This plate is the deck of a small quadcopter: the arms hang under it and everything else stands on it. We need 3,000 a year. Positions are from the point where the arms' lines cross, x across, y to the rear, in mm.

- Four arms lie beneath, 43.1° from the x axis, each with M3 bolts at radii 34 and 56. Each arm lifts up to 17.5 N at radius 191.7. Boards hide the top, so the bolts must come out from below alone. They also pass through a 2 mm aluminium cross, which clamps the 7 mm arms from below and ties all four together.
- M3 posts: (±40, -112), (±34, 97), (±31, ±64). Electronics stack: M3 on a 30.5 square.
- Video board, M2: (±23.5, -108.5) and (±23.5, -69.5). Radio, M2: (±12.75, 71.25) and (±12.75, 96.75). Receiver, 12 across and 19 long, taped flat on the plate at (-30, 79).
- A plastic shell is lowered round it and moves with the weather. Its outside corners, before they are rounded to a 6 mm radius, are (±23, -126), (±46, -119), (±53, -108), (±53, 5), (±41, 104); its wall is 1.4, at the nose 2.7.
- Keep it light. It works outdoors, in dry air.

The arms set the material. Their bolts must come out from below, so the plate carries clinch nuts in eight 4.2 mm holes. 6061-T6 is stiff, yet soft enough for steel nuts to bite; 7075 isn't.

Opposite arms press the plate's middle together as they lift, while the cross under them takes the pull, and 2 mm of sheet carries that if enough metal stays along their lines. Nine of the ten windows that save weight therefore lie beside those lines; the tenth, 22 mm square, opens the middle, and the load passes round it. All have 5 mm corners.

The outline follows the shell's inside with 0.8 mm of play all round, so that the shell can shrink in the cold without gripping. A 0.6 mm chamfer round the top edge leads the shell down over it. Posts and stack get 3.2 mm holes, video board and radio 2.2 mm.

Everything is a through cut, apart from the chamfer, so the plate is drilled and routed from sheet, then tumbled and anodised. At 3,000 a year with this many windows, that avoids a stamping die.

The model, in build123d:

```python
"""Floor plate."""

import functools
import math
from build123d import *

SIDES = (-1, 1)
M3_CLEAR = 3.2
M2_CLEAR = 2.2
PRESS_NUT_HOLE = 4.2
ROTOR_X, ROTOR_Y = 140, 131
ARM_ANGLE = math.degrees(math.atan2(ROTOR_Y, ROTOR_X))
ROTORS = {  # arm direction, hand (1: anticlockwise from above), angle of one blade
    "front right": (180 + ARM_ANGLE, 1, -22),
    "front left": (-ARM_ANGLE, -1, 18),
    "rear left": (ARM_ANGLE, 1, -21),
    "rear right": (180 - ARM_ANGLE, -1, -4),
}
EDGE_BREAK = 0.6
ARM_SCREWS = (34, 56)
PLATE_T = 2
NOSE_Y, TAIL_Y, BODY_X = -126, 104, 53
BODY_HALF = [(23, NOSE_Y), (46, -119), (BODY_X, -108), (BODY_X, 5), (41, TAIL_Y)]
BODY_R = 6
WALL = 1.4
NOSE_T = 2.7
FLOOR_PLAY = 0.8
CORNER_POSTS = [(s * x, y) for x, y in ((40, -112), (34, 97)) for s in SIDES]
MIDDLE_POSTS = [(s * 31, y) for y in (-64, 64) for s in SIDES]
POSTS = CORNER_POSTS + MIDDLE_POSTS
FLOOR_WINDOWS = [(0, -93.5, 38, 45), (0, -46, 46, 38), (0, 46, 46, 38), (0, 0, 22, 22), (0, 84, 19, 26), (29, 80, 12, 18), *[(s * 36, 0, 20, 34) for s in SIDES],
                 *[(s * 34.5, -88, 21, 34) for s in SIDES]]
STACK_PITCH = 30.5
STACK = [(a * STACK_PITCH / 2, b * STACK_PITCH / 2) for a in SIDES for b in SIDES]
VIDEO_Y = -89
VIDEO_SCREWS = [(a * 23.5, b * 19.5) for a in SIDES for b in SIDES]
RADIO_Y = 84
RADIO_SCREWS = [(a * 12.75, b * 12.75) for a in SIDES for b in SIDES]  # standard 25.5 mm pattern


def polar(r, angle):
    return r * math.cos(math.radians(angle)), r * math.sin(math.radians(angle))


ARM_ANGLES = [arm for arm, _, _ in ROTORS.values()]
ARM_HOLES = [polar(r, a) for a in ARM_ANGLES for r in ARM_SCREWS]


def mirrored(half):
    """A closed outline from its right half."""
    return half + [(-x, y) for x, y in reversed(half)]


@functools.cache
def body_outline(grow=0.0):
    with BuildSketch() as outline:
        Polygon(*mirrored(BODY_HALF), align=None)
        fillet(outline.vertices(), BODY_R)
        if grow:
            offset(amount=grow)
    return outline.sketch


@functools.cache
def body_room(play=0.0):
    """Inside the shell, whose nose is thicker than its sides."""
    inside = body_outline(-WALL - play)
    with BuildSketch() as room:
        add(inside)
        with Locations((0, NOSE_T - WALL)):
            add(inside, mode=Mode.INTERSECT)
    return room.sketch


def top_rim(plate):
    return plate.faces().sort_by(Axis.Z)[-1].outer_wire().edges()


room = body_room(FLOOR_PLAY)
with BuildPart() as plate:
    with BuildSketch():
        add(room)
        with Locations(*POSTS, *STACK):
            Circle(M3_CLEAR / 2, mode=Mode.SUBTRACT)
        with Locations(*ARM_HOLES):
            Circle(PRESS_NUT_HOLE / 2, mode=Mode.SUBTRACT)
        with Locations(*[(x, VIDEO_Y + y) for x, y in VIDEO_SCREWS], *[(x, RADIO_Y + y) for x, y in RADIO_SCREWS]):
            Circle(M2_CLEAR / 2, mode=Mode.SUBTRACT)
        for x, y, width, length in FLOOR_WINDOWS:
            with Locations((x, y)):
                RectangleRounded(width, length, 5, mode=Mode.SUBTRACT)
    extrude(amount=PLATE_T)
    chamfer(top_rim(plate), EDGE_BREAK)  # leads the shell in

result = plate.part
```
